- Stub axle that takes the drive from a bevel wheel to a gear train and to one wheel of a sewer crawler. 400 a year.
- Positions along the axle, from the crawler's centre plane: bevel wheel 24 to 39 mm; inner bearing (15 × 28 × 7) 39 to 46; spur gear 46 to 58.4; outer bearing (15 × 35 × 11) 61 to 72; seal sleeve 72 to 87; wheel hub 87 to 104.
- All bores are 15 mm. Both gears have 5 mm keyways for keys 12 mm long. The hub is round up to 94.5, then a 12.1 mm hexagon.
- The inner bearing is pressed on; the outer one, the sleeve and the hub must slide.
- An M8 screw from outside clamps hub, sleeve and outer bearing inward with 6 kN.
- Peak torque 14 N m; bending 23 N m at the outer bearing.
- Stay at least 15 mm from the centre plane. The wheel end meets sewage when the wheel is off.

Two things decide this axle: a clamp force that needs something to push against, and a wheel end that gets wet. I turn it from 304 and grind the seats.

An 18 mm collar between 58.5 and 61 mm takes the 6 kN from the outer bearing, and stops the spur gear on its other side. Inboard of it the seat is 15.011 mm, for the pressed bearing. Outboard it is 14.988, so that bearing, sleeve and hub slide on.

At the outer bearing, 23 N m on 15 mm gives 69 MPa. Two keyseats, 3 mm deep, carry the gears' torque, and a circlip groove at 23 mm keeps the bevel wheel on. The 12 mm hexagon takes only torque, since the round seat centres the hub. A 2 mm taper before the hexagon and a chamfer on its end lead the sleeve's O-ring and the hub on. The M8 thread is 16 mm deep.

CAD program (build123d, mm):

```python
"""Drive axle."""

from build123d import *

PITCH = {2: 0.4, 2.5: 0.45, 3: 0.5, 4: 0.7, 5: 0.8, 6: 1, 8: 1.25, 12: 1.5}
LEAD_IN = 0.5
M5 = 0.011
G6 = -0.012
KEY_W = 5
KEY_L = 12
KEY_SEAT = 4.5
AXLE_D = 15
DRIVE_AXLE_INNER = 21
COLLAR_Y = 58.5
HEX_Y = 94
AXLE_END = 103.5
HEX_AF = 12
INNER_BEARING_Y = 39
OUTER_BEARING_Y = 61
SEAL_RAMP = 2
GEAR_KEY_Y, BEVEL_KEY_Y, BEVEL_CLIP_Y = 52.25, 31.5, 23
UP = (0, 0, 1)
FORE = (1, 0, 0)
ON_BASE = (Align.CENTER, Align.CENTER, Align.MIN)


def turn(profile, mode=Mode.ADD):
    """Revolves (radius, z) points about Z."""
    with BuildSketch(Plane.XZ) as section:
        Polygon(*profile, align=None)
    revolve(section.sketch, Axis.Z, mode=mode)


def drill(points, out, d, depth):
    """Holes into a face whose outward normal is out."""
    with Locations(*[Plane(p, z_dir=out).reverse() for p in points]):
        Cylinder(d / 2, depth, align=ON_BASE, mode=Mode.SUBTRACT)


def tap(points, out, m, depth, pitch=None):
    """Blind threads, with the tap drill's run-out under them."""
    pitch = pitch or PITCH[m]
    drill(points, out, m, depth)
    drill(points, out, round(m - pitch + 0.01, 1), depth + 2 * pitch)


def keyseat(y):
    """Seat for a parallel key in an axle that lies along Z."""
    with BuildSketch(Plane((KEY_SEAT, 0, y), x_dir=UP, z_dir=FORE)) as slot:
        SlotOverall(KEY_L, KEY_W)
    extrude(slot.sketch, amount=KEY_W, mode=Mode.SUBTRACT)


def hexagon(af, z0, z1, mode=Mode.ADD):
    with BuildSketch(Plane.XY.offset(z0)) as section:
        RegularPolygon(af / 2, 6, major_radius=False)
    extrude(section.sketch, amount=z1 - z0, mode=mode)


inner = DRIVE_AXLE_INNER
clip = True

r, tight, easy = AXLE_D / 2, (AXLE_D + M5) / 2, (AXLE_D + G6) / 2
groove = [(r, BEVEL_CLIP_Y - 0.1), (7.15, BEVEL_CLIP_Y - 0.1), (7.15, BEVEL_CLIP_Y + 1), (r, BEVEL_CLIP_Y + 1)]  # DIN 471
bevel_seat = [(r, inner + LEAD_IN), *groove, (r, INNER_BEARING_Y - LEAD_IN)] if clip else []
with BuildPart() as part:
    turn([(0, inner), (r - LEAD_IN, inner), *bevel_seat, (tight, INNER_BEARING_Y), (tight, COLLAR_Y), (9, COLLAR_Y), (9, OUTER_BEARING_Y), (easy, OUTER_BEARING_Y),
          (easy, HEX_Y - SEAL_RAMP), (r - LEAD_IN, HEX_Y), (0, HEX_Y)])
    hexagon(HEX_AF, HEX_Y, AXLE_END)
    turn([(5.5, AXLE_END), (r, AXLE_END), (r, AXLE_END - 2)], Mode.SUBTRACT)  # leads the sleeve and the hub on
    tap([(0, 0, AXLE_END)], UP, 8, 16)
    keyseat(GEAR_KEY_Y)
    if clip:
        keyseat(BEVEL_KEY_Y)

result = part.part
```
